- This piece is the fixed inner part of a drone's folding arm, between hub and fold joint.
- Datum: its inner end, x = 0, with x outward.
- Hub socket: bore 35.1 mm, from x = 0 to 72. Two vertical sleeves of 6 mm cross it at x = 14 and 42 and must key the arm.
- Fold joint: bore 35.1 mm, from x = 162 to a stop at x = 210. M3 screws come in from four sides at x = 170 and 197.
- Both joints are permanent.
- Inside run two 4.4 mm leads and a 3 mm one, coiled at 9 mm radius.
- Load: 185 N upward, 532 mm from the datum.
- Outdoors, wet. 800 a year, for an aircraft with a tight price.

The bending moment decides the section. At the socket's mouth it is 185 N x 460 mm = 85 N m. A tube of 35 x 1 mm has a section modulus of 883 mm³, so it sees 96 MPa. The weakest place is the sleeve hole at x = 42: the hole takes the top and bottom fibres and leaves 685 mm³. If the socket took no share there, 90.7 N m would give 132 MPa, before the peak at the hole's edge. 6061-T6 yields at about 240 MPa. Carbon would be lighter but dearer, and this piece weighs only 60 g.

It is drawn tube, 210 mm long, skimmed from both ends so that the glue has an even 0.05 mm all round. The 6 mm holes are reamed in a jig, because they key the arm's angle. The eight screw holes are 3.2 mm. The 33 mm bore leaves the coiled leads free. It is anodised with the bond faces masked.

The part in OpenSCAD (millimetres):

```openscad
// Inner tube.

$fn = 96;

ARM_BOLTS = [82, 110];
ARM_SLEEVE = [6, 4.2, 45];
TUBE_D = 35;
TUBE_WALL = 1;
INNER_FROM = 68;
FOLD_R = 290;
FITTING_SCREWS = [-52, -25];
TUBE_STOP = -12;
INNER_L = FOLD_R + TUBE_STOP - INNER_FROM;
eps = 0.1;

// A tube along x, from the origin.
module tube(d, wall, length) {
    rotate([0, 90, 0])
        difference() {
            cylinder(d = d, h = length);
            translate([0, 0, -eps])
                cylinder(d = d - 2 * wall, h = length + 2 * eps);
        }
}

// A hole through both walls at station x, turned by a about the tube's axis.
module hole(d, x, a = 0) {
    rotate([a, 0, 0])
        translate([x, 0, 0])
            cylinder(d = d, h = TUBE_D + 2 * eps, center = true);
}

difference() {
    tube(TUBE_D, TUBE_WALL, INNER_L);
    for (r = ARM_BOLTS)
        hole(ARM_SLEEVE[0], r - INNER_FROM);
    for (x = FITTING_SCREWS, a = [0, 90])
        hole(3.2, FOLD_R + x - INNER_FROM, a);
}
```
